At the tip of each drone arm this piece joins a lift motor, its speed controller and a lamp to a round 50 mm carbon tube. One part should serve left and right arms, 800 a year.

The datum is where the rotor's axis crosses the tube's; x runs along the tube, which ends at x 42. The motor stands above on a flat, with a 34 mm pilot 1.5 mm deep and M5 screws at x ±27.5, y ±19. Its three wires come down at x 26 in a sleeve of 16 mm, 18 mm long. The controller sits on one side, on M4 screws at x ±11, z ±14.4, and its plugs need an opening 76 × 16 mm. The lamp's round spigot, 49.8 mm across, enters the outer end and is held by M3 screws from both sides at x 49. Thrust reaches 280 N and torque 14 N m. The motor leans 5° about the tube, set at assembly. Rain and chemicals.

The main surfaces all run along the tube, so an extruded 6063 profile gives the form, and 800 pieces a year carry the hollow die, with five cores, that its bore and cells need. Each is sawn 110 mm long.

The profile is a 50.1 mm bore with a flat top 45 mm above the axis, which leaves room for the wires' sleeve. An extruded bore of this size strays by some tenths of a millimetre, too much for the 50 mm tube, so the die leaves it at 49 mm and each piece is bored to 50.1 mm before it is slit. Four hollow cells under the motor save weight below a 7 mm roof that holds the M5 threads. The sides are 65 mm apart, so 7.4 mm of metal remains at the bore's widest point for the M3 and M4 threads.

Below, a keel is slit by 2 mm and drawn together by two M4 screws. The clamp can turn on the tube until the 5° lean is set; then one M4 screw through the tube's wall keys it.

The wire holes and lamp holes are repeated at both ends, so turning the piece round makes it fit the other hand. It is slit last, while the block is still stiff for milling.

The model, in FreeCAD:

```python
"""Motor mount. A slit clamp on the tube; the same from both ends, so that it serves both hands."""

import math
import FreeCAD as App
import Part
from FreeCAD import Vector

X = Vector(1, 0, 0)
Y = Vector(0, 1, 0)
Z = Vector(0, 0, 1)
SIDES = (1, -1)  # the two signs, for places mirrored along x, y or z
CLEAR = {3: 3.4, 4: 4.5, 5: 5.5, 6: 6.6}  # ISO 273 medium
LEAD_IN = 0.3


def corners(a, b):
    return [(i * a, j * b) for i in SIDES for j in SIDES]


TUBE_D = 50
MOUNT_L, MOUNT_W, MOUNT_TOP, MOUNT_R = 110, 65, 45, 29
KEEL_W, KEEL_Z, LUG_X, CLAMP_LUG_L, SLIT = 20, -34, 27, 22, 2
CLAMP_SCREW_Z = -29.5
MOTOR_SCREWS = corners(27.5, 19)
PHASE_X, PHASE_D, PHASE_SLEEVE, PHASE_BEND = 26, 16, (13, 22, 40), 5  # the sleeve: bore, from and to; above it the hole runs out so far, for the wires' bend
LOOM_SLOT = (76, 16)
ESC_SCREWS = corners(11, 14.4)
LENS_SCREW_X = 49
BASE_PILOT = (34, 1.5)


def outline(points):
    """A bar of the mount's length through (y, z) corners; the third number rounds that corner."""
    places = [Vector(-MOUNT_L / 2, y, z) for y, z, r in points]
    arcs = []
    for k, here in enumerate(places):
        r = points[k][2]
        a = (places[k - 1] - here).normalize()
        b = (places[(k + 1) % len(places)] - here).normalize()
        half = a.getAngle(b) / 2
        start, end = here + a * (r / math.tan(half)), here + b * (r / math.tan(half))
        middle = here + (a + b).normalize() * (r * (1 / math.sin(half) - 1))
        arcs.append((start, middle, end))
    edges = []
    for k, (start, middle, end) in enumerate(arcs):
        edges.append(Part.Arc(start, middle, end).toShape())
        edges.append(Part.LineSegment(end, arcs[(k + 1) % len(arcs)][0]).toShape())
    return Part.Face(Part.Wire(edges)).extrude(X * MOUNT_L)


def rod(at, along, d, length):
    return Part.makeCylinder(d / 2, length, Vector(*at), along)


def block(x, y, z):
    return Part.makeBox(x[1] - x[0], y[1] - y[0], z[1] - z[0], Vector(x[0], y[0], z[0]))


def slot(a, b, width, y, depth):
    """A round-ended slot between the centres a and b, given as (x, z), from y towards +y."""
    a, b = Vector(a[0], y, a[1]), Vector(b[0], y, b[1])
    along = (b - a).normalize() * (width / 2)
    side = along.cross(Y)
    wire = Part.Wire([
        Part.LineSegment(a + side, b + side).toShape(),
        Part.Arc(b + side, b + along, b - side).toShape(),
        Part.LineSegment(b - side, a - side).toShape(),
        Part.Arc(a - side, a - along, a + side).toShape(),
    ])
    return Part.Face(wire).extrude(Y * depth)


def drill(part, bores):
    """Cuts the holes into the part."""
    for at, along, d, depth in bores:
        part = part.cut(rod(at, along, d, depth))
    return part


def mount_section():
    """Extruded: a bore for the tube, four cells under the motor, a flat for the controller on +y and a keel."""
    w = MOUNT_W / 2
    section = outline([(w, MOUNT_TOP, 1), (-w, MOUNT_TOP, 1), (-w, -9, 20), (-20, -23, 20), (-KEEL_W / 2, -27, 0.5), (-KEEL_W / 2, KEEL_Z, 1), (KEEL_W / 2, KEEL_Z, 1),
                       (KEEL_W / 2, -27, 0.5), (22, -23, 3), (w, -21, 1)])
    section = section.cut(rod((-MOUNT_L / 2, 0, 0), X, TUBE_D + 0.1, MOUNT_L))  # as bored; the die leaves 49 mm
    for s in SIDES:
        section = section.cut(outline([(s * 1.3, 28, 1), (s * 1.3, MOUNT_TOP - 7, 1), (s * 28, MOUNT_TOP - 7, 1), (s * 11, 26, 1)]))
        section = section.cut(outline([(s * 14, 24.8, 1), (s * (w - 2.7), 36, 1), (s * (w - 2.7), 18.5, 1), (s * 21, 18.5, 1)]))
    return section


# each bore: at, along, diameter, depth
MOUNT_TOP_BORES = ([((x, y, MOUNT_TOP), -Z, 5, 7) for x, y in MOTOR_SCREWS] + [((s * PHASE_X, 0, MOUNT_TOP), -Z, PHASE_D, 22) for s in SIDES])
MOUNT_FLAT_BORES = ([((x, MOUNT_W / 2, z), -Y, 4, 14.5) for x, z in ESC_SCREWS]
                    + [((s * LENS_SCREW_X, MOUNT_W / 2, 0), -Y, 3, 7.7) for s in SIDES]
                    + [((s * LUG_X, KEEL_W / 2, CLAMP_SCREW_Z), -Y, 4, (KEEL_W - SLIT) / 2) for s in SIDES])
MOUNT_ROUND_BORES = ([((s * LENS_SCREW_X, -MOUNT_W / 2, 0), Y, 3, 7.7) for s in SIDES] + [((0, -MOUNT_W / 2, 0), Y, 4, 7.7), ((0, -MOUNT_W / 2, 41), Y, 5, 3)]
                     + [((s * LUG_X, -MOUNT_W / 2, CLAMP_SCREW_Z), Y, 7.5, (MOUNT_W - KEEL_W) / 2) for s in SIDES]
                     + [((s * LUG_X, -KEEL_W / 2, CLAMP_SCREW_Z), Y, CLEAR[4], (KEEL_W - SLIT) / 2) for s in SIDES])
MOUNT_FLUTE = (26, 9, 3)  # length, width, depth
MOUNT_GROOVE = ((-28, 16), (-10, 38), 4, 0.8)  # from, to, width, depth

mount = mount_section()
# the tube's bore is chamfered at both ends while its rims are still whole circles
rims = [e for e in mount.Edges if isinstance(e.Curve, Part.Circle) and abs(e.Curve.Radius - TUBE_D / 2) < 0.1]
mount = mount.makeChamfer(LEAD_IN, rims)

mount = mount.cut(block((-MOUNT_L, MOUNT_L), (-SLIT / 2, SLIT / 2), (KEEL_Z, -20)))
inner, outer = LUG_X - CLAMP_LUG_L / 2, LUG_X + CLAMP_LUG_L / 2
for x in ((-MOUNT_L, -outer), (-inner, inner), (outer, MOUNT_L)):
    mount = mount.cut(block(x, (-KEEL_W, KEEL_W), (KEEL_Z, -MOUNT_R)))

reach = (LOOM_SLOT[0] - LOOM_SLOT[1]) / 2
mount = mount.cut(slot((-reach, 0), (reach, 0), LOOM_SLOT[1], 0, MOUNT_W))
reach = (MOUNT_FLUTE[0] - MOUNT_FLUTE[1]) / 2
for s in SIDES:
    mount = mount.cut(slot((s * LUG_X, -reach), (s * LUG_X, reach), MOUNT_FLUTE[1], -MOUNT_W / 2, MOUNT_FLUTE[2]))
mount = mount.cut(slot(MOUNT_GROOVE[0], MOUNT_GROOVE[1], MOUNT_GROOVE[2], -MOUNT_W / 2, MOUNT_GROOVE[3]))

mount = mount.cut(rod((0, 0, MOUNT_TOP), -Z, BASE_PILOT[0], BASE_PILOT[1] + 0.5))
for s in SIDES:
    mount = mount.cut(rod((s * (PHASE_X + PHASE_BEND), 0, MOUNT_TOP), -Z, PHASE_D, MOUNT_TOP - PHASE_SLEEVE[2]))
mount = drill(mount, MOUNT_TOP_BORES + MOUNT_FLAT_BORES + MOUNT_ROUND_BORES)

result = mount.removeSplitter()
Part.show(result)
```
